On a toy gearbox's output shaft, a child pushes a wheel on and pulls it off again. This part links the shaft's thinner end to that wheel. Distances run inboard from the shaft's end.

- Shaft: knurled steel, 1.3 mm diameter for 5.7 mm, then widening to 1.5 mm. The part stays on it for good.
- Wheel: bore 3.3 mm diameter and 3.3 mm deep, with a keyway 1.1 mm wide that reaches 2.15 mm from the axis and runs 2.8 mm in from the hub's face. Its hub, 6.2 mm across, seats at 1.9 mm.
- Gearbox wall at 6.4 mm; the part turns and must not rub on it.
- Torque up to 0.35 mN m, both directions.
- Yearly need: 200,000.

Two fits with opposite duties meet here: one permanent, one for a child's fingers. ABS, injection moulded, gives both in one piece.

The bore is 1.285 mm, 0.015 tight before the knurl bites, and 5.9 mm long, so it runs on into the peg. A chamfer at its mouth leads the shaft in.

The peg is 3.32 mm across and 3.2 mm long. Friction alone should not have to carry the drive, so a key 1.0 mm wide does: 0.35 mN m at about 1.85 mm is only 0.19 N. Three small crush ribs, 3.5 mm across their tips, hold the wheel on with 0.2 mm of squeeze and tolerate scatter in its bore.

Behind the peg a 5.4 mm step forms the wheel's seat. A 9.6 mm disc, 1.15 mm thick, ends the part 0.5 mm clear of the gearbox. The mould parts at the back of that disc, with the bore on a core pin.

CAD program (build123d, mm):

```python
"""Nose adapter. z = 0 is the wheel's seat, 1.9 mm inboard of the shaft's end, and z points outboard; PEG_Y and DISC_Y run from the middle of the shaft."""

from math import radians, tan
from build123d import *

RIB = 1.15
DRAFT = 1.0
PEG_TIGHT = 0.02
SHAFT_TIGHT = 0.015
LEAD, ROOT = 0.3, 0.3  # lead-in chamfers, radii in inside corners
DRIVE_SHAFT_L = 44.0
NECK_D = 1.3  # the drive shaft's nose end, so that the gear passes over its knurl untouched
PEG_D, PEG_L, PEG_Y = 3.3, 3.2, 20.1
KEY_W, KEY_H, PEG_RIB_D, PEG_RIB_TIGHT = 1.0, 0.4, 0.6, 0.2  # a key on the peg drives the wheel, and three crush ribs hold it on
DISC_D = 9.6
DISC_Y = 16.1
STEP_D = 5.4


def prism(x, y, z, r=0.0, lean=DRAFT):
    """A block over the spans x and y, with corners of radius r, that narrows from z[0] to z[1]."""
    with BuildPart() as p:
        with BuildSketch(Plane.XY.offset(z[0])):
            with Locations((sum(x) / 2, sum(y) / 2)):
                RectangleRounded(x[1] - x[0], y[1] - y[0], r) if r else Rectangle(x[1] - x[0], y[1] - y[0])
        extrude(amount=z[1] - z[0])
        if lean:
            draft([f for f in p.faces() if abs(f.normal_at().Z) < 0.5], Plane((0, 0, z[0]), z_dir=(0, 0, z[1] - z[0])), lean)
    return p.part


def post(x, y, d, z, lean=DRAFT):
    """A round post or core pin that narrows from z[0] to z[1]."""
    height, foot = abs(z[1] - z[0]), (Align.CENTER, Align.CENTER, Align.MIN)
    with BuildPart() as p:
        with Locations(Plane((x, y, z[0]), (0.6, 0.8, 0), (0, 0, z[1] - z[0]))):
            Cone(d / 2, d / 2 - height * tan(radians(lean)), height, align=foot) if lean else Cylinder(d / 2, height, align=foot)
    return p.part


def span(half, middle=0.0):
    return middle - half, middle + half


steps = [(STEP_D, PEG_Y - DISC_Y - RIB), (DISC_D, RIB)]
shaft_d = NECK_D

with BuildPart() as p:
    add(post(0, 0, PEG_D + PEG_TIGHT, (0, PEG_L), 0))
    chamfer(p.edges().sort_by(Axis.Z)[-1], LEAD)
    with PolarLocations((PEG_D + PEG_RIB_TIGHT - PEG_RIB_D) / 2, 3, 60):
        add(post(0, 0, PEG_RIB_D, (0, PEG_L - 1), 0))
        with Locations((0, 0, PEG_L - 1)):
            Cone(PEG_RIB_D / 2, 0.05, 0.6, align=(Align.CENTER, Align.CENTER, Align.MIN))
    add(prism((1, PEG_D / 2 + KEY_H), span(KEY_W / 2), (0, PEG_L - 0.6)))
    z = 0
    for d, length in steps:
        add(post(0, 0, d, (z - length, z)))
        if z:
            fillet(p.edges().filter_by_position(Axis.Z, z - 0.01, z + 0.01).sort_by(SortBy.RADIUS)[0], ROOT)
        z -= length
    add(post(0, 0, shaft_d - SHAFT_TIGHT, (z, DRIVE_SHAFT_L / 2 - PEG_Y), 0), mode=Mode.SUBTRACT)
    chamfer(p.faces().sort_by(Axis.Z)[0].inner_wires().edges(), LEAD)

result = p.part
```
